We need the stiff piece between a thumb drive's pod and the 3 mm neoprene wing that carries it. The wing is sewn to this piece, and the pod must unscrew from it. Positions are on the pod's sole, x from the rear and y from the middle.

1. Screw bosses at (53, ±10.2) and (13, 0), for 2 mm screws with 6 mm washer heads.
2. One screw head, 6 mm across and 1.4 high, stands out at (37, 0) and must stay free.
3. Sunk heads at (46, ±10.2) and (21.5, ±7.6) may be covered.
4. The pod is 59 mm long. Its half width is 11 mm at x 7 and 15 mm at x 59, and nothing may show beyond it.
5. A cramping thumb pulls with 65 N on the front two screws together, or 40 N on the rear one.
6. Hand washing; 10,000 a year.

The pod's moment reaches the wing through three screws 40 mm apart, so the plate runs nearly the pod's full length, from x 7 to 59. It tapers from 29 mm wide at the front to 10 mm at the rear and stays inside the pod's outline.

I use 2 mm polypropylene sheet. It can be sewn and washed, and it is thicker than the 1.4 mm head standing out of the sole, which sits in a 7 mm hole. The sunk heads need no holes, so the plate stays whole between the front screws and the middle.

The worst single screw is the rear one. To pull through, its washer head would have to shear 6π x 2 = 38 mm² of sheet, and 40 N over that is about 1 MPa. The 3 mm screw holes allow for sewing tolerance. A steel-rule die cuts the flat blank complete.

The model, in CadQuery:

```python
"""Thumb plate."""

import cadquery as cq

POD_LENGTH = 59
POD_AXLE = (79.5, 0, 5)
POD_SCREW_Y = 10.2
POD_PLATE_SCREWS = [(53, POD_SCREW_Y), (53, -POD_SCREW_Y), (13, 0)]
FOOT_X = -42.5
POD_PLATE_T = 2
HEAD_HOLE = 7  # clears the 6 mm head of the drive's foot screw, which stands out of the pod's sole
POD_PLATE_OUTLINE = [(7, -5, 4), (34, -13, 30), (POD_LENGTH, -14.5, 4), (POD_LENGTH, 14.5, 4), (34, 13, 30), (7, 5, 4)]
PLATE_HOLE = 3


def rounded(corners, thickness):
    """A polygonal plate whose corners (x, y, radius) are rounded."""
    body = cq.Workplane("XY").polyline([c[:2] for c in corners]).close().extrude(thickness)
    for x, y, radius in corners:
        corner = cq.selectors.NearestToPointSelector((x, y, thickness / 2))
        body = body.edges(corner).fillet(radius)
    return body


# For the plate's own screws, and clear round the head of the foot screw.
plate = (
    rounded(POD_PLATE_OUTLINE, POD_PLATE_T)
    .faces(">Z")
    .workplane(origin=(0, 0, 0))
    .pushPoints(POD_PLATE_SCREWS)
    .hole(PLATE_HOLE)
    .faces(">Z")
    .workplane(origin=(0, 0, 0))
    .pushPoints([(POD_AXLE[0] + FOOT_X, POD_AXLE[1])])
    .hole(HEAD_HOLE)
)

result = plate
```
